Please design the rear half of the outer skin of an air shower's fan cabinet. It also forms the column beside the exit door.

Datum: the ground, the cabinet's outer side face, and the middle seam where the front half meets it.
- The booth's rear face is 500 from the seam.
- The base seal ends at 57 above ground; the roof seal begins at 1,998.
- The inner wall's passage face is 270 from the outer side face. The column stands 15 further into the passage.
- The door frame is 75 deep from the rear face. Three M6 screws hold it to the column, 22 from the rear face, at 150, 1,000 and 1,900 up. Nobody can reach behind them.
- Floor, deck and top sheets inside have 20 mm flanges against the skin.
- An upright top-hat stiffener, 250 from the seam and from 526 to 1,968 up, is spot welded to the inside of the skin and ties it to the pressure box.

Inside, air stands at up to 500 Pa. The outside is visible and wiped with isopropanol. 300 a year.

Skin and column can be one piece, which saves a visible joint at the corner. I cut it from 1.0 stainless 304, brushed side out, and fold it: a blank of about 880 x 1,941 with four bends.

From the seam it runs as a 15 flange turned inward, the 500 side, the 285 column face, a 75 return that the door frame is screwed to, and a last 15 leg back to the inner wall. That leg closes the column into a box, so the frame's screws pull on a stiff section and not on a free edge. The seam flange stiffens the skin's edge and gives the front half a face to be welded to. It can't hold the wide side against the air alone: that takes the stiffener inside, so the skin must not go without it.

The bends have an inside radius of 3.

A 1 mm sheet holds no useful thread, and there is no access for a loose nut. So the three frame holes are 8.7, for M6 clinch nuts pressed in before welding.

The model, in build123d:

```python
"""Fan rear shell.

x = 0 is the seam and x = -500 the booth's rear face; y runs up from the ground; z = 0 is the inner wall's passage face,
with the passage toward +z and the outer side face at z = -270.
"""

from build123d import *

DEPTH = 1000
HEIGHT = 2100
FAN_COLUMN = 285
PLINTH = 55
ROOF_BAND = 100
EAVES = HEIGHT - ROOF_BAND
T = 1
LONG_R = 3
SEAL = 2
CLINCH_HOLE = {4: 5.4, 5: 6.4, 6: 8.7}
SET_BACK = 15  # inner walls behind the columns' edges
FAN_DEEP = FAN_COLUMN - SET_BACK
WALL_FOOT, WALL_TOP = PLINTH + SEAL, EAVES - SEAL
SEAM_FLANGE = 15
FRAME_DEEP = 75
LUG_YS = (150, 1000, 1900)
LUG_Z = -22
CUT = Mode.SUBTRACT


def folded(points, t, plane=Plane.XY, radii=None):
    """Section of bent sheet: one face follows the points, the metal lies on their left, inside radii are t unless given."""
    face = [Vector(p) for p in points]
    ways = [(b - a).normalized() for a, b in zip(face, face[1:])]
    left = [Vector(-w.Y, w.X) for w in (ways[0], *ways, ways[-1])]
    back = [p + (a + b) * t / (1 + a.dot(b)) for p, a, b in zip(face, left, left[1:])]
    with BuildSketch(plane) as section:
        with BuildLine():
            for side, corners in ((1, face), (-1, back)):
                at = corners[0]
                for corner, a, b, r in zip(corners[1:], ways, ways[1:], radii or [t] * len(ways)):
                    turn = a.cross(b).Z
                    reach = (r + t if turn * side > 0 else r) * abs(turn) / (1 + a.dot(b))
                    Line(at, corner - a * reach)
                    at = TangentArc(corner - a * reach, corner + b * reach, tangent=a) @ 1
                Line(at, corners[-1])
            Line(face[0], back[0])
            Line(face[-1], back[-1])
        make_face()
    return section.sketch


def pierce(points, d, plane=Plane.XY, reach=5):
    """Round holes through the sheet that lies at the plane."""
    with BuildSketch(plane) as holes:
        with Locations(*points):
            Circle(d / 2)
    extrude(holes.sketch, reach, both=True, mode=CUT)


def half_shell(deep):
    """Seam flange, half of the side, a column, and the return that the door frame is screwed to."""
    end, jamb = DEPTH / 2, DEPTH / 2 - FRAME_DEEP
    points = [(0, SEAM_FLANGE - deep), (0, -deep), (end, -deep), (end, SET_BACK), (jamb, SET_BACK), (jamb, 0)]
    with BuildPart() as shell:
        extrude(folded(points, T, Plane.XZ.offset(-WALL_TOP), [LONG_R] * 4), WALL_TOP - WALL_FOOT)
        pierce([(end + LUG_Z, y) for y in LUG_YS], CLINCH_HOLE[6], Plane.XY.offset(SET_BACK))
    return shell.part


result = mirror(half_shell(FAN_DEEP), Plane.YZ)
```
